- Closes the rear of a servo motor over its encoder and carries the encoder lead's outlet. 20,000 a year.
- Datum: the joint face on the rear shield, and the motor axis; distances run rearward, x points to the outlet's side and y up.
- Shield: spigot 70.94 mm, 5.2 mm long, with a 71 x 1 O-ring round its root; M3 threads at (20.5, 36) mm and every 90°. The body is 80 mm across its flats, with corner channels.
- Inside: the encoder reaches 33.8 mm back. Its wire loop and plug need 30 mm radius. The earth wire's bush, on the end of the spigot, reaches 34.1 mm from the axis and 6.2 mm back; the brake screws' heads there reach 32.3 mm and 8.2 mm back, and the earth boss 31.6 mm and 9.5 mm back.
- Outlet: hood 17 mm along the axis by 19.6 mm across, centred 14.5 mm back and 11 mm above the axis. Its gasket lies 39.8 mm from the axis, with a collar 10.5 mm across entering the cap. Four M2 screws, 5.7 mm fore and aft and 7 mm to each side, enter 3.6 mm.
- Length available: 50 mm.
- IP65, at about 110 °C.

A deep cup with a flat pad on its side suits die casting in A380; a slide forms the pad's face and its hole, while the pad's sides draw rearward with the main die. Only the joint face, register, O-ring groove and threads are machined.

The cap is 37 mm long with a 2.2 mm end, which leaves 1 mm behind the encoder. The wall starts at 2.5 mm, and the room inside is about 67 mm across at its narrow end, clear of the loop. At its wide end, 69 mm across, it clears the earth wire's bush by only 0.4 mm, so the wall cannot grow inward there. The outside has 1.5° of draft and the inside 2°.

A 6 mm foot follows the motor's outline and takes the M3 screws. The register is 71 mm and 5.5 mm deep, so the shield's spigot stops 0.3 mm short and the joint faces meet. A groove 0.75 mm deep at its mouth squeezes the 1 mm O-ring by 25%.

The M2 holes in the pad are blind, so water cannot follow the screws, but the thinnest wall beneath them is only 0.6 mm.

CAD program (FreeCAD, mm):

```python
"""Encoder cap."""

import FreeCAD as App
import Part
from FreeCAD import Vector
import math

FRAME = 80
FLAT_W = 55  # the four flats between the corner channels
CHANNEL_R = 6.2  # room for the mounting screws
BARREL_D = 79  # floor of the channels
CREASE_R = 1
NECK_L = 24
HOUSING_L = 72
SHIELD_L = 11.5
CAP_L = 37
CAP_D = 74
CAP_FOOT, CAP_EAR_R = 6, 3
CAP_EDGE_R = 1.5
CAP_SCREW_AT = (20.5, 36)
MOUNT_PCD = 90
STOCK = 0.5  # on machined faces
SHORT_DRAFT = 1.5
CAST_R = 1
LEAD_IN = 0.5
PITCH = {2: 0.4, 3: 0.5, 4: 0.7, 6: 1}
CLEAR = {2: 2.4, 3: 3.4, 4: 4.5}
SHIELD_Z = NECK_L + HOUSING_L
CAP_REGISTER_D = 71
CAP_Z = SHIELD_Z + SHIELD_L
CAP_SEAT, CAP_BORE, CAP_END_T = 5.5, 69, 2.2
CAP_GROOVE_D, CAP_GROOVE_DEEP = 73.8, 0.75
OUTLET_Y, OUTLET_Z = 11, 122
PAD_X, PAD_W, PAD_BLEND = 39.8, 20.5, 2.5
PAD_END = OUTLET_Z + 8.7 - CAP_Z
PAD_HOLE, PAD_HOLE_L, PAD_HOLE_DRAFT, PAD_TAP, PAD_DRILL = 10.6, 10, 3, 4.2, 4.8
HOOD_R = 2.5
HOOD_SCREWS = (11.4, 14)


def slope(degrees):
    return math.tan(math.radians(degrees))


def four_times(x, y):
    return [(x, y), (-y, x), (-x, -y), (y, -x)]


def closed_wire(stretches):
    """A closed wire through stretches of one point (a corner) or three points (an arc)."""
    edges = []
    for i, stretch in enumerate(stretches):
        last = stretches[i - 1][-1]
        if (stretch[0] - last).Length > 1e-6:
            edges.append(Part.LineSegment(last, stretch[0]).toShape())
        if len(stretch) == 3:
            edges.append(Part.Arc(*stretch).toShape())
    return Part.Wire(edges)


def rounded(before, corner, after, radius):
    """The three points of the arc that rounds a corner."""
    u = (before - corner).normalize()
    v = (after - corner).normalize()
    half = u.getAngle(v) / 2
    trim = radius / math.tan(half)
    middle = (u + v).normalize() * (radius / math.sin(half) - radius)
    return [corner + u * trim, corner + middle, corner + v * trim]


def arc_about(centre, radius, start, end):
    """The three points of an arc, from its centre and the directions of its ends."""
    u = Vector(start).normalize()
    v = Vector(end).normalize()
    middle = (u + v).normalize()
    return [centre + u * radius, centre + middle * radius, centre + v * radius]


def half_section(*corners):
    """A section to revolve about z, from corners (r, z) or (r, z, fillet)."""
    points = [Vector(c[0], 0, c[1]) for c in corners]
    stretches = []
    for i, c in enumerate(corners):
        if len(c) == 3:
            stretches.append(rounded(points[i - 1], points[i], points[(i + 1) % len(points)], c[2]))
        else:
            stretches.append([points[i]])
    return Part.Face(closed_wire(stretches))


def revolved(section):
    return section.revolve(Vector(0, 0, 0), Vector(0, 0, 1), 360)


def tapped_hole(d, thread, drilled):
    """A blind tapped hole that enters at z = 0 and runs toward +z."""
    core = (d - PITCH[d]) / 2
    return revolved(half_section(
        (0, 0), (d / 2, 0), (d / 2, thread), (core, thread), (core, drilled), (0, drilled + core * slope(20))))


def body_section(z, ear, inset=0):
    """Outline of the body: four flats, and a channel down each corner."""
    origin = Vector(0, 0, 0)
    at = MOUNT_PCD / 2 / math.sqrt(2)
    channel = Vector(at, at, 0)
    ear_centre = Vector(FRAME / 2 - ear, FLAT_W / 2 - ear, 0)

    # crease between ear and channel
    y = FLAT_W / 2 - CREASE_R
    lip = Vector(at + math.sqrt((CHANNEL_R + CREASE_R) ** 2 - (at - y) ** 2), y, 0)

    # crease between channel and barrel
    reach = BARREL_D / 2 + CREASE_R
    along = (reach ** 2 - (CHANNEL_R - CREASE_R) ** 2 + (MOUNT_PCD / 2) ** 2) / MOUNT_PCD
    across = math.sqrt(reach ** 2 - along ** 2)
    floor = Vector((along + across) / math.sqrt(2), (along - across) / math.sqrt(2), 0)

    half = [
        arc_about(ear_centre, ear - inset, Vector(1, 0, 0), Vector(0, 1, 0)),
        arc_about(lip, CREASE_R - inset, Vector(0, 1, 0), channel - lip),
        arc_about(channel, CHANNEL_R + inset, lip - channel, floor - channel),
        arc_about(floor, CREASE_R + inset, floor - channel, origin - floor),
    ]
    barrel = arc_about(origin, BARREL_D / 2 - inset, floor, Vector(floor.y, floor.x, 0))
    other_half = [[Vector(p.y, p.x, 0) for p in reversed(arc)] for arc in reversed(half)]
    stretches = []
    for i in range(4):
        turn = App.Rotation(Vector(0, 0, 1), 90 * i)
        for arc in half + [barrel] + other_half:
            stretches.append([turn.multVec(p) + Vector(0, 0, z) for p in arc])
    return closed_wire(stretches)


def hood_screws():
    return [(x * HOOD_SCREWS[0] / 2, y * HOOD_SCREWS[1] / 2) for x in (-1, 1) for y in (-1, 1)]


def cap_radius(z):
    return CAP_D / 2 - (z - CAP_FOOT) * slope(SHORT_DRAFT)


def cap_room():
    """The inside of the cap, as cast."""
    roof = CAP_L - CAP_END_T
    return half_section(
        (0, -STOCK), (CAP_REGISTER_D / 2 - 0.3, -STOCK), (CAP_REGISTER_D / 2 - 0.6, CAP_SEAT - STOCK), (CAP_BORE / 2, CAP_SEAT - STOCK),
        (CAP_BORE / 2 - (roof - CAP_SEAT) * slope(2), roof, CAP_EDGE_R), (0, roof))


def cap_casting():
    root = CAP_FOOT - 1
    casting = revolved(half_section(
        (0, root), (cap_radius(root), root), (cap_radius(CAP_L), CAP_L, CAP_EDGE_R), (0, CAP_L)))

    # pad for the encoder's outlet, blended into the barrel
    foot_w = (PAD_W + 0.8) / 2
    end_w = foot_w - (PAD_END - root) * slope(SHORT_DRAFT)
    a = Vector(PAD_X, OUTLET_Y - foot_w, root)
    b = Vector(PAD_X, OUTLET_Y + foot_w, root)
    c = Vector(PAD_X, OUTLET_Y + end_w, PAD_END)
    d = Vector(PAD_X, OUTLET_Y - end_w, PAD_END)
    outline = closed_wire([[a], [b], rounded(b, c, d, HOOD_R), rounded(c, d, a, HOOD_R)])
    pad = Part.Face(outline).extrude(Vector(-PAD_X / 2, 0, 0))
    casting = casting.fuse(pad).removeSplitter()
    # the edges where the pad meets the barrel, without the barrel's seam at y = 0
    blend = [e for e in casting.Edges
             if root + 1 < e.CenterOfMass.z < PAD_END + 0.1
             and e.CenterOfMass.y > 0.1
             and all(abs(math.hypot(v.X, v.Y) - cap_radius(v.Z)) < 0.01 for v in e.Vertexes)]
    casting = casting.makeFillet(PAD_BLEND, blend)

    height = CAP_FOOT + STOCK
    foot = Part.makeLoft([
        body_section(-STOCK, CAP_EAR_R),
        body_section(CAP_FOOT, CAP_EAR_R, height * slope(SHORT_DRAFT))], True, True)
    casting = casting.fuse(foot).removeSplitter()
    corner = [e for e in casting.Edges if abs(e.BoundBox.ZMin - CAP_FOOT) < 0.01 and abs(e.BoundBox.ZMax - CAP_FOOT) < 0.01 and e.Length > CAP_D]
    casting = casting.makeFillet(CAST_R, corner)

    casting = casting.cut(revolved(cap_room()))
    hole_l = PAD_HOLE_L + 2
    casting = casting.cut(Part.makeCone(
        PAD_HOLE / 2 - hole_l * slope(PAD_HOLE_DRAFT), PAD_HOLE / 2, hole_l,
        Vector(PAD_X - hole_l, OUTLET_Y, OUTLET_Z - CAP_Z), Vector(1, 0, 0)))
    for x, y in four_times(*CAP_SCREW_AT):
        casting = casting.cut(Part.makeCone(CLEAR[3] / 2 + 0.4, CLEAR[3] / 2, height, Vector(x, y, -STOCK)))
    return casting


register, groove = CAP_REGISTER_D / 2, CAP_GROOVE_D / 2
cap = cap_casting()
cap = cap.cut(revolved(half_section(
    (0, -2), (FRAME, -2), (FRAME, 0), (groove, 0), (groove, CAP_GROOVE_DEEP), (register + 0.15, CAP_GROOVE_DEEP), (register, CAP_GROOVE_DEEP + LEAD_IN),
    (register, CAP_SEAT), (0, CAP_SEAT))))
screw_hole = tapped_hole(2, PAD_TAP, PAD_DRILL).rotated(Vector(0, 0, 0), Vector(0, 1, 0), -90)
for x, y in hood_screws():
    cap = cap.cut(screw_hole.translated(Vector(PAD_X, OUTLET_Y + y, OUTLET_Z - CAP_Z - x)))

result = cap.removeSplitter()
Part.show(result)
```
